- Closes the underside of a drone's hollow folding arm and holds its wires still.
- Datum, mm: rotor axis, arm's underside at z 0, x outward, so the arm lies at negative x.
- Channel: 10.8 wide at the hinge, x −84, narrowing evenly to 9.2 at x −20.
- Hinge bush: 7.8 in diameter, comes down through the cover to z −1.5.
- A separate plate closes the arm outward from x −31.3 and must come off alone.
- Arm's bosses: 3.1 across, faces at z 2.3, for 1.4 x 4 screws at x −35 and −70.
- Wires: two 0.8 wires on each side, 3 to 4 from the centreline. The arm has a cross rib above them at x −70, lower edge z 2.6.
- Nothing may stand below z 0, since the arm folds close over the body.
- Left and right arms: 120,000 a year.

The arm's own ribs resist twisting, so this cover need only be a lid and a clamp for the wires. It is a flat ABS moulding, 1.2 mm thick, set into the channel with 0.1 mm of play all round.

Around each screw a raised ring meets the arm's boss at z 2.3, which sets the plate flush. The heads sit in wells 1.3 deep. They are about 1.2 high, so they stay above the underside.

At x −70 two short ribs rise to just under z 2.0. They leave a 0.65 gap below the arm's rib, which squeezes the 0.8 wires by 0.15. A pull from the hinge then stops here and does not reach the solder joints.

An 8.1 hole clears the bush by 0.15. The outer end stops at x −31.8, leaving a 0.5 gap to the next plate. The cover is symmetrical about the arm's centreline, so one tool fits both arms.

The model, in CadQuery:

```python
"""Front arm cover."""

import math
import cadquery as cq

THIN = 1.1  # arms, pods and inner walls
DRAFT_ANGLE = 0.7
DRAFT = math.tan(math.radians(DRAFT_ANGLE))
SMALL_CLEAR = 1.7
SMALL_WELL_R = 1.5

LENGTH = 84  # pivot to rotor
COVER_SCREWS = (-35, -70)  # from the rotor
ROOT_R = 6.5
BEAM_R = 5.7
BUSH_R = 3.9
COVER, COVER_PLAY, COVER_SEAT, COVER_BOSS, COVER_GAP = 1.2, 0.1, 1.3, 2.3, 0.5
FLOOR_END = -31.3
WIRE_LEVEL = 2.3
WIRE_GAP = 0.65
POD_R, STEP_X = 11.4, -20.3


def polar(radius, angle, about=(0, 0)):
    return about[0] + radius * math.cos(math.radians(angle)), about[1] + radius * math.sin(math.radians(angle))


def turned(x, y, *profile):
    """An upright round body through (radius, height) points."""
    rim = [(0, profile[0][1]), *profile, (0, profile[-1][1])]
    return cq.Workplane("XZ").polyline(rim).close().revolve(360, (0, 0, 0), (0, 1, 0)).translate((x, y, 0))


def peg(x, y, r, tip, root, draft=DRAFT):
    """A round post of radius r at height tip that grows by the draft toward height root."""
    return turned(x, y, (r, tip), (r + abs(root - tip) * draft, root))


def cover_plate(screws, x0, x1):
    """The stretch from x0 to x1 of the plate that closes the arm's underside."""
    inset = THIN + COVER_PLAY
    pivot, step = (-LENGTH, 0), (STEP_X, 0)
    root_r, beam_r = ROOT_R - inset, BEAM_R - inset
    flank = math.degrees(math.acos((root_r - beam_r) / math.dist(pivot, step)))
    beam = (
        cq.Workplane("XY")
        .moveTo(*polar(root_r, -flank, pivot))
        .threePointArc(polar(root_r, 180, pivot), polar(root_r, flank, pivot))
        .lineTo(*polar(beam_r, flank, step))
        .lineTo(*polar(beam_r, -flank, step))
        .close()
        .extrude(COVER, taper=DRAFT_ANGLE)
    )
    # one half, cut to length and mirrored
    stretch = cq.Workplane("XY").box(x1 - x0, POD_R, COVER + 2, centered=False).translate((x0, 0, -1))
    plate = beam.intersect(stretch).mirror("XZ", union=True)
    for x in screws:
        plate = plate.union(peg(x, 0, SMALL_WELL_R + 0.95, COVER_BOSS, COVER / 2))
        plate = plate.cut(
            turned(x, 0, (SMALL_WELL_R + 0.03, -0.1), (SMALL_WELL_R, COVER_SEAT), (SMALL_CLEAR / 2, COVER_SEAT), (SMALL_CLEAR / 2, 3))
        )
    return plate


x = COVER_SCREWS[-1]
cover = cover_plate(COVER_SCREWS, -LENGTH - ROOT_R, FLOOR_END - COVER_GAP)

rib_height = WIRE_LEVEL - WIRE_GAP / 2 - COVER / 2
growth = rib_height * DRAFT
for y in (-3.3, 3.3):  # they clamp the wires against the arm's cross rib
    rib = (
        cq.Workplane("XY", origin=(x, y, COVER / 2))
        .rect(1.1 + 2 * growth, 2.4 + 2 * growth)
        .extrude(rib_height, taper=DRAFT_ANGLE)
    )
    cover = cover.union(rib)

bush = cq.Workplane("XY", origin=(-LENGTH, 0, 0)).circle(BUSH_R + COVER_PLAY + 0.05).extrude(1.5 * COVER, both=True)
result = cover.cut(bush)
```
